- Seals a painted side cover to a robot's cast forearm against coolant splash and dust (IP54). The room behind it holds a belt and must stay dry.
- Datum: the wrist axis, x forward and z up.
- The cover's rim is only 4 mm wide. It follows an 86 mm radius round the datum and runs back, 172 mm high, to x = −432, with 14 mm corners.
- The casting's opening behind it is up to 144 mm high and ends at x = −416 and x = 70.
- Eleven M4 screws: at x = −410, −302, −184, −78 and 8 with z = ±78, and at x = 78, z = 0. Each passes a 15 mm boss in the cover.
- The screws reach 9 mm past the cover's rim (8.5 mm for the one with a 0.5 mm contact washer under its head, which earths the cover), and 6 mm of that must be thread in the casting.
- Two covers a robot, 600 pieces a year. It is lifted off at each belt check.

A narrow rim and screws up to 156 mm apart call for something soft that makes up for a wavy cover. I take 2 mm nitrile sheet, which stands coolant and oil, and squeeze it by a fifth to 1.6 mm. The screws then keep 7.4 mm of thread, and the one with the washer 6.9 mm, where 6 is asked.

The outer edge follows the cover's rim. The inner edge runs 14 mm inside it, which leaves the 144 mm opening free and gives the rubber a broad, flat seat on the casting. The 4.5 mm screw holes have at least 3.7 mm of rubber on either side, so they don't tear out when the gasket is lifted for a belt check.

The outline is symmetrical about the forearm's line, so one piece fits both sides when turned over. At 600 a year a steel-rule die cuts edge, opening and holes in one stroke.

CAD program (CadQuery, mm):

```python
"""Forearm gasket, drawn flat: the wrist axis is at x = 750, y = 0, the brief's z is y here, and the thickness runs along z."""

import cadquery as cq

WRIST_X = 750  # the wrist axis, from the elbow axis at x = 0
GASKET = 2
CLEAR = {3: 3.4, 4: 4.5, 5: 5.5, 6: 6.6, 8: 9, 10: 11, 12: 13.5}
FOREARM_HALF = 86
MOTOR_BAY = (346, 586, 144)
SIDE_COVER_REAR = 318
SIDE_COVER_SCREWS = [(x, z) for x in (340, 448, 566, 672, 758) for z in (-78, 78)] + [(WRIST_X + 78, 0)]


def cheek(thick, rear, corner, inset=0):
    half = FOREARM_HALF - inset
    return (
        cq.Workplane("XY")
        .moveTo(WRIST_X, -half)
        .threePointArc((WRIST_X + half, 0), (WRIST_X, half))
        .lineTo(rear + inset, half)
        .lineTo(rear + inset, -half)
        .close()
        .extrude(thick)
        .edges("|Z")
        .edges("<X")
        .fillet(corner - inset)
    )


opening = cheek(GASKET, SIDE_COVER_REAR, 26, FOREARM_HALF - MOTOR_BAY[2] / 2)

result = (
    cheek(GASKET, SIDE_COVER_REAR, 14)
    .cut(opening)
    .faces(">Z")
    .workplane(origin=(0, 0, 0))
    .pushPoints(SIDE_COVER_SCREWS)
    .hole(CLEAR[4])
)
```
